Six dials turn on a tube, and each must stay where it is set. The part wanted sits between tube and dials and gives every dial 0.01 to 0.08 N m of drag, more than the 0.018 N m with which a turning neighbour can pull it along. The tube is 35 mm across; the dials' bores are 35.3 mm across and 12.5 mm apart along the axis. Each bore is a narrow lip, 3.6 mm high, bevelled at both edges out to radius 18.45 mm and broken by one 5 mm gap. The tube offers a pocket 67.6 mm long and 110 degrees wide with its floor at radius 16.6 mm, and three 2 mm studs along its middle, 25 mm apart. Dials slide on lengthwise at any angle and are lightly greased, with a friction of about 0.2. The yearly number is 50,000.

A single comb serves all six dials: a 5 mm wide back with a pair of curved fingers at each lip. It is blanked from 0.35 mm hard phosphor bronze strip, which is springy and runs well on plated zinc, and the fingers are then curved. Three 2.1 mm holes fit the studs.

Free, the fingers stand at radius 18.25 mm. That is 0.6 mm beyond the bore, for preload, but inside the bevel's edge, so a dial rides over them as it slides on. Each finger is 4.5 mm wide and reaches about 10.5 mm: 3 × 110,000 × 0.0161/10.5³ × 0.6 ≈ 2.75 N. That is for a centred dial, but the fingers push the dial across its 0.15 mm of play until it bears on the tube's far side. They then stay bent by 0.49 mm and press with 2.25 N each. Two fingers, plus the dial's reaction on the far side, give 0.2 × 17.65 × 2.25 × (2 + 2 × cos 45°) ≈ 27 N mm, or 0.027 N m.

The spring thus outdoes the 0.018 N m with which a neighbour can pull. Strip of 0.3 mm would not: (0.3/0.35)³ ≈ 0.63 times the force gives about 0.017 N m, which is 0.001 N m short. The bending stress under a centred dial is 2.75 × 10.5/0.0919 ≈ 315 MPa, which hard strip bears.

The fingers' outer radius of 13.35 mm is gentle enough to bridge the gap: they sink only 0.06 mm, so the gap can't be felt as a click.

CAD program (FreeCAD, mm):

```python
"""Friction spring. Drawn free: the fingers stand 0.6 beyond the dials' bore. They curve so gently that they bridge the gap in a dial's lip."""

import math

import FreeCAD as App
import Part
from FreeCAD import Vector

DIALS = 6
DIAL_PITCH = 12.5
SPRING_T, BACK_W, FINGER_W = 0.35, 5, 4.5  # 0.3 strip would hold a dial too weakly
FINGER_FLAT, FINGER_R, FINGER_ANGLE, FINGER_TIP = 3.33, 13, 53, 0.5  # the fingers' outside stands at radius 18.25
POCKET_R = 16.6
STUD_HOLE = 2.1
SPRING_L = (DIALS - 1) * DIAL_PITCH + FINGER_W
STUDS_Z = [2 * DIAL_PITCH * k for k in (-1, 0, 1)]
TUBE_R = 17.5


def finger_point(r, angle, tip=0):
    """Point on a finger's arc of radius r, moved on by tip along the tangent."""
    a = math.radians(angle)
    return Vector(
        FINGER_R - POCKET_R - r * math.cos(a) + tip * math.sin(a),
        FINGER_FLAT + r * math.sin(a) + tip * math.cos(a),
        0,
    )


inner, outer = FINGER_R, FINGER_R + SPRING_T

inner_start = Vector(-POCKET_R, FINGER_FLAT, 0)
inner_end = finger_point(inner, FINGER_ANGLE)
outer_start = Vector(-POCKET_R - SPRING_T, FINGER_FLAT, 0)
outer_end = finger_point(outer, FINGER_ANGLE)

inner_arc = Part.Arc(inner_start, finger_point(inner, FINGER_ANGLE / 2), inner_end).toShape()
tip = Part.makePolygon([
    inner_end,
    finger_point(inner, FINGER_ANGLE, FINGER_TIP),
    finger_point(outer, FINGER_ANGLE, FINGER_TIP),
    outer_end,
])
outer_arc = Part.Arc(outer_end, finger_point(outer, FINGER_ANGLE / 2), outer_start).toShape()
back = Part.makePolygon([
    outer_start,
    Vector(-POCKET_R - SPRING_T, 0, 0),
    Vector(-POCKET_R, 0, 0),
    inner_start,
])

profile = Part.Face(Part.Wire([inner_arc] + tip.Edges + [outer_arc] + back.Edges))
profile.translate(Vector(0, 0, -SPRING_L / 2))
half = profile.extrude(Vector(0, 0, SPRING_L))
spring = half.fuse(half.mirror(Vector(0, 0, 0), Vector(0, 1, 0))).removeSplitter()

gap_h = DIAL_PITCH - FINGER_W
gaps = []
for k in range(DIALS - 1):
    z = (k - (DIALS - 2) / 2) * DIAL_PITCH
    for y in (-BACK_W / 2 - TUBE_R, BACK_W / 2):
        gap = Part.makeBox(TUBE_R, TUBE_R, gap_h, Vector(-TUBE_R, y, z - gap_h / 2))
        along_x = [e for e in gap.Edges if e.BoundBox.XLength > TUBE_R / 2]
        gaps.append(gap.makeFillet(0.6, along_x))

stud_holes = [
    Part.makeCylinder(STUD_HOLE / 2, TUBE_R, Vector(-TUBE_R, 0, z), Vector(1, 0, 0))
    for z in STUDS_Z
]

result = spring.cut(gaps + stud_holes).removeSplitter()
Part.show(result)
```
